This part holds the two ball bearings of an overhung pulley shaft on a carrier plate in a robot arm.

- Datum: the carrier's upper face and the shaft's axis. The carrier is 6 mm thick, with a 32 mm bore and three M3 threads on a 39 mm circle, one of them straight across the axis from the motor plate.
- Bearings 10 x 26 x 8 mm, from -5 to 3 and from 9 to 17. A spacer joins their inner rings.
- Two belts pull the shaft sideways below the carrier: 450 N at 28 mm and 150 N at 12.5 mm under the lower bearing's middle, nearly at right angles to each other.
- On one side a motor plate, 6 mm high, lies on the carrier. Its edge is 23 mm from the axis, and can move 2 mm closer when the belt is set.
- The lower bearing goes in from below, the upper one from above.
- Clean, enclosed space; 800 sets a year.

Sideways load on the bearings comes first. Added as if both belts pulled the same way, which is on the safe side, their moment is 450 x 28 + 150 x 12.5 = 14,500 N mm. Over the 14 mm between the bearings it gives 1.03 kN on the upper and, with the pull itself, 1.63 kN on the lower. The lower seat therefore lies mostly inside the carrier's bore, which backs its 3 mm wall.

The housing is turned from 6061 aluminium. Both seats are 25.985 mm, a light press fit. Between them a 6 mm land with a 22 mm bore gives each outer ring a shoulder, so each bearing is pressed in from its own end.

A 31.97 mm spigot centres the piece. The flange is 4 mm thick and 47 mm across, with three holes for M3 screws. Its 23.5 mm radius would foul the motor plate, so one side is cut flat 19 mm from the axis. That leaves 2 mm at the plate's nearest setting.

The model, in CadQuery:

```python
"""Idler housing. The shaft's axis is z, the carrier's upper face is at z = 56, and the motor plate lies on the -y side."""

import cadquery as cq

CLEAR = {2.5: 2.7, 3: 3.4, 4: 4.5, 5: 5.5, 6: 6.6}  # ISO 273
SLIP = 0.03
NIP = 0.015

DECK = 50
PLATE_T = 6
PLATE_TOP = DECK + PLATE_T
IDLER_BEARING = (10, 26, 8)
IDLER_BEARING_Z = (51, 65)
IDLER_TOP = 73
IDLER_SEAT, IDLER_FLANGE, IDLER_FLAT, IDLER_PCD, IDLER_BORE = 32, 47, 19, 39, IDLER_BEARING[1] - NIP
FLANGE_TOP = PLATE_TOP + 4

# Spigot in the carrier, flange and upper seat
spigot = (
    cq.Workplane("XY", origin=(0, 0, IDLER_BEARING_Z[0]))
    .circle((IDLER_SEAT - SLIP) / 2)
    .extrude(PLATE_TOP - IDLER_BEARING_Z[0])
    .faces("<Z").edges().chamfer(0.5)
)
flange = (
    cq.Workplane("XY", origin=(0, 0, PLATE_TOP))
    .circle(IDLER_FLANGE / 2)
    .extrude(FLANGE_TOP - PLATE_TOP)
    .faces("<Z").edges().chamfer(0.3)
    .faces(">Z").edges().chamfer(0.4)
)
seat = (
    cq.Workplane("XY", origin=(0, 0, FLANGE_TOP))
    .circle(IDLER_SEAT / 2)
    .extrude(IDLER_TOP - FLANGE_TOP)
    .faces(">Z").edges().chamfer(0.4)
)
housing = spigot.union(flange).union(seat)

# Bearing bores from both ends, with a shoulder between them
housing = (
    housing
    .faces(">Z").workplane(origin=(0, 0, 0))
    .cboreHole(22, IDLER_BORE, IDLER_TOP - IDLER_BEARING_Z[1])
    .faces("<Z").workplane(origin=(0, 0, 0))
    .hole(IDLER_BORE, IDLER_BEARING[2])
    .faces("<Z or >Z").edges(cq.selectors.RadiusNthSelector(0)).chamfer(0.4)
)

# Flat towards the motor plate
flat = (
    cq.Workplane("XZ", origin=(0, -IDLER_FLAT, 0))
    .center(0, PLATE_TOP)
    .rect(2 * IDLER_FLANGE, 2 * IDLER_FLANGE)
    .extrude(IDLER_FLANGE)
)
housing = housing.cut(flat)

# Screw holes in the flange
housing = (
    housing
    .copyWorkplane(cq.Workplane("XY", origin=(0, 0, FLANGE_TOP)))
    .polarArray(IDLER_PCD / 2, 90, 360, 3)
    .hole(CLEAR[3], 4)
)

result = housing
```
